- Last wheel of a toy gearbox. It is fitted at the factory on the output shaft and must never slip on it.
- Shaft: steel hexagon, 2 mm across flats.
- Driven by a 9-tooth pinion of module 0.5, 20 degrees, profile shift +0.5, at 9.75 mm centres; ratio 3.33 to 1.
- Datum: the wheel's right face. The pinion's teeth run from 0.6 mm right of it to 2.6 mm left of it.
- A fixed stop stands 0.4 mm to the right. On the left, a sleeve on the same shaft begins at 6.2 mm.
- Torque is 14.5 mN·m at stall, at about 19 rpm in normal work, without oil.
- Yearly need: 50,000.

The ratio sets 30 teeth, and the pinion's shift asks for −0.5 here, so the tips are 15.5 mm across. The stall torque puts 14.5 / 7.5 = 1.9 N on the teeth, which moulded acetal carries easily. They are 3 mm wide, a little past the pinion's end.

Slip on the shaft is the harder question. The bore is a hexagon of 1.97 mm on the 2 mm shaft, so the shape carries the torque and the light press only holds the gear in place. The hub is 6 mm long, twice the tooth width. It keeps the wheel square on a thin shaft and ends 0.2 mm before the sleeve. Its wall is about 1.2 mm at the hexagon's corners. A 0.3 mm lead-in at the flat face starts the shaft.

A recess 1.5 mm deep on the hub's side leaves a web of 1.5 mm and a rim of 1.3 mm under the teeth. These near-equal walls shrink evenly and keep the wheel round.

The part in CadQuery (millimetres):

```python
"""Output gear."""

from math import acos, cos, degrees, pi, radians, sin, tan
import cadquery as cq


def way(angle, length=1.0):
    """A step of that length at that angle in a sketch."""
    return cos(radians(angle)) * length, sin(radians(angle)) * length


DRAFT = 1
SNUG = 0.03  # light interference against rattle, where stops or barbs do the holding
LEAD = 0.3  # lead-in chamfers
FINE, FINE_PLAY, SHIFT = 0.5, 0.06, 0.5
WHEEL_Z = 30
OUTPUT_T, OUTPUT_HUB_D, OUTPUT_HUB_L = 3, 4.6, 6
AXLE_AF = 2


def post(d, foot, tip, draft=DRAFT):
    """A round boss or core of diameter d at its tip, which widens towards its foot."""
    r = d / 2 + abs(tip - foot) * tan(radians(draft))
    return cq.Workplane(obj=cq.Solid.makeCone(r, d / 2, abs(tip - foot), cq.Vector(0, 0, foot), cq.Vector(0, 0, tip - foot)))


def gear_profile(module, teeth, play, shift=0.0, addendum=1.0, dedendum=1.25):
    """Involute teeth of 20 degrees, the first along +x, each thinned by play."""
    pressure, pitch = radians(20), module * teeth / 2
    base, tip, root = pitch * cos(pressure), pitch + module * (addendum + shift), pitch - module * (dedendum - shift)
    involute = lambda a: tan(a) - a
    half = lambda r: degrees((pi / 2 + 2 * shift * tan(pressure) - play / module) / teeth + involute(pressure) - involute(acos(min(base / r, 1))))
    middle_r, step = (base + tip) / 2, 360 / teeth
    profile = cq.Workplane("XY").moveTo(*way(-half(base), root))
    for k in range(teeth):
        middle = k * step
        if k:
            profile = profile.lineTo(*way(middle - half(base), root))
        profile = (
            profile.lineTo(*way(middle - half(base), base))
            .threePointArc(way(middle - half(middle_r), middle_r), way(middle - half(tip), tip))
            .lineTo(*way(middle + half(tip), tip))
            .threePointArc(way(middle + half(middle_r), middle_r), way(middle + half(base), base))
            .lineTo(*way(middle + half(base), root))
        )
    return profile.close()


def hex_bore(across_flats, depth):
    """A hexagonal hole along +z with a lead-in at its mouth."""
    corners = across_flats / cos(pi / 6)
    mouth = (across_flats + 2 * LEAD) / cos(pi / 6)
    lead_in = cq.Workplane("XY").polygon(6, mouth).workplane(offset=LEAD).polygon(6, corners).loft(ruled=True)
    return cq.Workplane("XY").polygon(6, corners).extrude(depth).union(lead_in)


gear = (
    gear_profile(FINE, WHEEL_Z, FINE_PLAY, -SHIFT)
    .extrude(OUTPUT_T)
    .cut(post(2 * (FINE * WHEEL_Z / 2 - 2.2), OUTPUT_T, OUTPUT_T / 2))
    .union(post(OUTPUT_HUB_D, 0, OUTPUT_HUB_L))
    .cut(hex_bore(AXLE_AF - SNUG, OUTPUT_HUB_L))
)

result = gear
```
